Rear half of the outer side wall of a housing that covers a machine's guide.

- Datum, in mm: y rearward from the joint with the front half, z up from the floor, depth inward from the outer face.
- The rear end panel sets the profile: upright at y 1,020 from z 1,140 to 745, then sloping to y 780 at z 503. Its floor runs forward from there to y 641.
- On top, a moving column and its cables reach to 115 deep. The end panel's lid begins at y 915.
- Below, close the gap to a stand whose side is 147 deep and ends at y 637.
- Inside, a bracket has M5 threads at y 765, z 580 and 740.
- A ledge for bellows is joined to the inside at z 1,117.
- People lean on it; it is in full view, painted.
- 200 a year.

A large visible panel needs stiff edges and a clean face. I laser cut and fold it from 1.5 mm DC01, which bends and welds well, then powder coat it after welding to its neighbours.

The face follows the end panel's upright and slope, so there the two meet along one line. Past the flanges it also covers the edges of the end panel's lid and floor: it runs on to z 1,140 from y 916 rearward and to z 503 from y 641.5 rearward. Cut at the bend lines, z 1,137 and z 506, it would end 3 mm short and leave slits 1.5 mm high. A relief slot 1.5 mm wide and 4 mm deep at the end of each flange keeps the fold from tearing the face; the slots are filled when the end panel is welded on. Two flanges stiffen the long edges and do the closing work.

The upper one forms part of the lid. It is 100 mm wide, 15 mm short of the moving cables, and stops at y 914.5, half a millimetre before the end panel's lid. The lower one is 143 mm wide and runs to y 640, closing the gap to the stand without touching it.

Two 5.5 mm holes take screws into the bracket, so the wall comes off for service.

CAD program (CadQuery, mm):

```python
"""Rear outer wall. The outer face lies at x = 950, and depth runs from it toward -x; y and z are as in the brief."""

import cadquery as cq

CLEAR = {3: 3.4, 4: 4.5, 5: 5.5, 6: 6.6, 8: 9, 10: 11, 12: 13.5}
SHEET = 1.5  # all covers

CLAMP_X = 525
STAND_X = (-578, 803)
STAND_Y = 637
UNDER = (780, 503)
HOUSING_X, HOUSING_Y, HOUSING_TOP, HOUSING_KNEE = (CLAMP_X, 950), 1020, 1140, 745
SLOT_X = (550, 850)
SLOT_REAR = 915
WALL_SCREW_Y, OUTER_SCREW_Z = 765, (580, 740)

x = HOUSING_X[1]
lid_end, floor_end, (gap, deep) = SLOT_REAR - 0.5, STAND_Y + 3, (SHEET, 4)  # where the flanges end, and the relief slots there
face = [  # past the slots it runs on at full height, to cover the end panel's edges
    (0, HOUSING_TOP), (lid_end, HOUSING_TOP), (lid_end, HOUSING_TOP - deep), (lid_end + gap, HOUSING_TOP - deep), (lid_end + gap, HOUSING_TOP),
    (HOUSING_Y, HOUSING_TOP), (HOUSING_Y, HOUSING_KNEE), UNDER,
    (floor_end + gap, UNDER[1]), (floor_end + gap, UNDER[1] + deep), (floor_end, UNDER[1] + deep), (floor_end, UNDER[1]), (0, UNDER[1])]

lid_width = x - SLOT_X[1]
floor_width = x - STAND_X[1] - 4
lid_flange = (
    cq.Workplane("XY", origin=(x - lid_width, 0, HOUSING_TOP - SHEET))
    .box(lid_width, lid_end, SHEET, centered=False)
)
floor_flange = (
    cq.Workplane("XY", origin=(x - floor_width, 0, UNDER[1]))
    .box(floor_width, floor_end, SHEET, centered=False)
)
wall = (
    cq.Workplane("YZ", origin=(x, 0, 0))
    .polyline(face).close()
    .extrude(-SHEET)
    .union(lid_flange)
    .union(floor_flange)
)


def fold_edges(at_x):
    """Selects the edges of the two folds at this x, by their centres."""
    return cq.selectors.BoxSelector((at_x - 0.1, 1, UNDER[1] - 1), (at_x + 0.1, lid_end / 2 + 1, HOUSING_TOP + 1))


# the bends: inner radius as the sheet's thickness
wall = wall.edges(fold_edges(x)).fillet(2 * SHEET)
wall = wall.edges(fold_edges(x - SHEET)).fillet(SHEET)

# the screws of the housing's outer wall
screw_holes = (
    cq.Workplane("YZ", origin=(x, 0, 0))
    .pushPoints([(WALL_SCREW_Y, z) for z in OUTER_SCREW_Z])
    .circle(CLEAR[5] / 2)
    .extrude(-SHEET)
)
result = wall.cut(screw_holes)
```
